The yoke of a drone's camera mount turns on a roll shaft behind it and holds a camera platform between two pitch bearings. From the middle of the pitch axis: the roll shaft lies 17 mm to the right, its 30 mm flange against a face 66 mm behind, with a 12.6 mm shoulder and three M3 screws on a 22 mm circle; bearing housings with 20 mm spigots and three M3 screws on 32 mm sit outside faces 92 mm to each side; a 40.4 × 20 mm servo drives the right one from 66.8 mm below, with 0.7 mm of belt adjustment each way. Fixed stops 30.5 mm beside and 44.8 mm above the roll axis must catch the yoke at 33°, and it must catch a 7.1 mm pin on the platform's left, 25 mm above the pitch axis, at 22° up and 112° down; it carries 24 N and the pitch drive's steady 1.3 N m; 150 a year. The nine M3 screws of shaft and housings run into clinch nuts, pressed into 4.2 mm holes in the yoke; the shaft's circle has a screw at the bottom, each housing's has one at the top. The leads of servo and camera are tied to the upper edge of the back with 2.5 mm cable ties, 52 mm to each side of the roll axis.

One sheet with two bends holds the roll, pitch and servo axes in place, so the yoke is laser-cut 5052-H32, which bends well, then tumbled and anodised. The bends have a 4 mm inside radius.

Stiffness sets the thickness. The right side of the back is twisted most: 12 N × 66 mm and the drive's 1.3 N m make 2.1 N m. At 42 × 3 mm that is 17 MPa and about 0.7°; 2 mm sheet would give 2.2°.

The height of 42 mm follows from the roll stops: the upper edge, 21 mm above the axis, meets them at 33°.

The right arm reaches down to hold the servo, in a cut-out 1.4 mm longer and wider than its case, for the belt's adjustment. The left arm ends in a round lobe with a curved notch, 8.1 mm wide, whose ends catch the pin. An eye in each arm and a window in the right one save weight.

The model, in build123d:

```python
"""Yoke."""

import math
from build123d import *

M3_CLEAR = 3.4
CLINCH_HOLE = {3: 4.2, 4: 5.4}
YOKE_T = 3
FRAME_BEND_R = 4
YOKE_Y, YOKE_X, YOKE_H = -66, 89, 42
YOKE_OFF = -17  # yoke and tray hang this far aside, which balances the pitch drive about the roll axis
PITCH_STOPS = (-112, 22)
STOP_R = 25
STOP_D = 7.1
STOP_PLAY = 0.5
YOKE_EYE_D, YOKE_EYE_Y, YOKE_WINDOW, YOKE_WINDOW_AT = 20, -41, (32, 22), (2, -38)
TIE_STRIP = 9
TIE_SLOT = (4.5, 2.5)
YOKE_TIE_X = 52
HOUSING_PCD = 32
SPIGOT_D = 20
SHAFT_PCD = 22
SHOULDER_D = 12.6
BELT_C = 66.82
SERVO_L = 40.4
SERVO_W = 20
SERVO_AXIS = 10.1
SERVO_EARS = 54.5
SERVO_HOLES = (49.5, 10)
SERVO_NOTCH_D = 6  # the servo's lead and its grommet pass the plate here
BELT_SET = 0.7  # a servo slides this far each way on its screws, to tension its belt
SERVO_MID = SERVO_AXIS - SERVO_L / 2


def nearest(sketch, *points):
    return [min(sketch.vertices(), key=lambda v: math.dist((v.X, v.Y), p)) for p in points]


def spun(points, angles):
    return [tuple(Vector(p).rotate(Axis.Z, a))[:2] for a in angles for p in points]


def holes(points, d):
    with BuildSketch(mode=Mode.PRIVATE) as pattern, Locations(*points):
        Circle(d / 2)
    return pattern.sketch


def bolt_circle(pcd, turn=0):
    return spun([(pcd / 2, 0)], [turn + k * 120 for k in range(3)])


HOUSING_SCREWS = bolt_circle(HOUSING_PCD, 90)
SHAFT_SCREWS = bolt_circle(SHAFT_PCD, -90)
SERVO_SCREWS = [(SERVO_MID + sx * SERVO_HOLES[0] / 2, sy * SERVO_HOLES[1] / 2) for sx in (1, -1) for sy in (1, -1)]
PITCH_SERVO = Rot(0, 0, 180) * Pos(0, BELT_C)


def servo_cutouts():
    with BuildSketch(mode=Mode.PRIVATE) as cuts:
        with Locations((SERVO_MID, 0)):
            RectangleRounded(SERVO_L + 2 * BELT_SET, SERVO_W + 2 * BELT_SET, 1)
        with Locations((SERVO_AXIS, 0)):
            Circle(SERVO_NOTCH_D / 2)
        add(holes(SERVO_SCREWS, M3_CLEAR))
    return cuts.sketch


def bend(plane, centre, r, t, quadrant, width):
    """A quarter bend of sheet about the plane's normal."""
    with BuildPart(mode=Mode.PRIVATE) as corner:
        with BuildSketch(plane), Locations(centre):
            Circle(r + t)
            Circle(r, mode=Mode.SUBTRACT)
            Rectangle(r + t, r + t, align=tuple(Align.MIN if q > 0 else Align.MAX for q in quadrant), mode=Mode.INTERSECT)
        extrude(amount=width / 2, both=True)
    return corner.part


def shaft_cutouts():
    with BuildSketch(mode=Mode.PRIVATE) as cuts:
        Circle(SHOULDER_D / 2 + 0.1)
        add(holes(SHAFT_SCREWS, CLINCH_HOLE[3]))
    return cuts.sketch


def yoke_back():
    with BuildSketch() as back:
        Rectangle(2 * (YOKE_X - FRAME_BEND_R), YOKE_H)
        add(Pos(-YOKE_OFF, 0) * shaft_cutouts(), mode=Mode.SUBTRACT)
        with Locations((-YOKE_OFF, YOKE_H / 2 - TIE_STRIP - TIE_SLOT[1] / 2)), GridLocations(2 * YOKE_TIE_X, 0, 2, 1):
            RectangleRounded(*TIE_SLOT, 0.5, mode=Mode.SUBTRACT)
    return back.sketch


def stop_notch():
    """The way of the tray's pin, open to the outside; the pin meets its ends."""
    short = math.degrees(STOP_PLAY / STOP_R)
    with BuildSketch(mode=Mode.PRIVATE) as notch:
        SlotArc(CenterArc((0, 0), STOP_R, 90 + PITCH_STOPS[0] + short, PITCH_STOPS[1] - PITCH_STOPS[0] - 2 * short, mode=Mode.PRIVATE), STOP_D + 2 * STOP_PLAY)
    return notch.sketch


def yoke_arm(servo):
    """From the end of the bend forward, about the pitch axis: x forward, y up."""
    start, ear = YOKE_Y + FRAME_BEND_R, SERVO_EARS / 2 + 5
    with BuildSketch() as arm:
        if servo:
            Polygon((start, YOKE_H / 2), (start, -YOKE_H / 2), (-ear - SERVO_MID, -YOKE_H / 2), (-ear - SERVO_MID, -BELT_C - 16),
                    (ear - SERVO_MID, -BELT_C - 16), (ear - SERVO_MID, 14 - BELT_C), (YOKE_H / 2, -16), (YOKE_H / 2, YOKE_H / 2), align=None)
            fillet(nearest(arm, (YOKE_H / 2, YOKE_H / 2)), YOKE_H / 2)
            fillet([v for v in arm.vertices() if v.X > start + 1 and v.Y < -10], 6)
            with Locations(YOKE_WINDOW_AT):
                RectangleRounded(*YOKE_WINDOW, 8, mode=Mode.SUBTRACT)
            add(PITCH_SERVO * servo_cutouts(), mode=Mode.SUBTRACT)
        else:
            Rectangle(-start, YOKE_H, align=(Align.MAX, Align.CENTER))
            Circle(STOP_R + 1.5)
            add(stop_notch(), mode=Mode.SUBTRACT)
        with Locations((YOKE_EYE_Y, 0)):
            Circle(YOKE_EYE_D / 2, mode=Mode.SUBTRACT)
        Circle(SPIGOT_D / 2 + 0.1, mode=Mode.SUBTRACT)
        add(holes(HOUSING_SCREWS, CLINCH_HOLE[3]), mode=Mode.SUBTRACT)
    return arm.sketch


with BuildPart() as yoke:
    extrude(Plane.XZ.offset(-YOKE_Y) * yoke_back(), amount=YOKE_T, dir=(0, -1, 0))
    for side in (1, -1):
        add(bend(Plane.XY, (side * (YOKE_X - FRAME_BEND_R), YOKE_Y + FRAME_BEND_R), FRAME_BEND_R, YOKE_T, (side, -1), YOKE_H))
        extrude(Plane.YZ.offset(side * YOKE_X) * yoke_arm(side > 0), amount=YOKE_T, dir=(side, 0, 0))

result = yoke.part
```
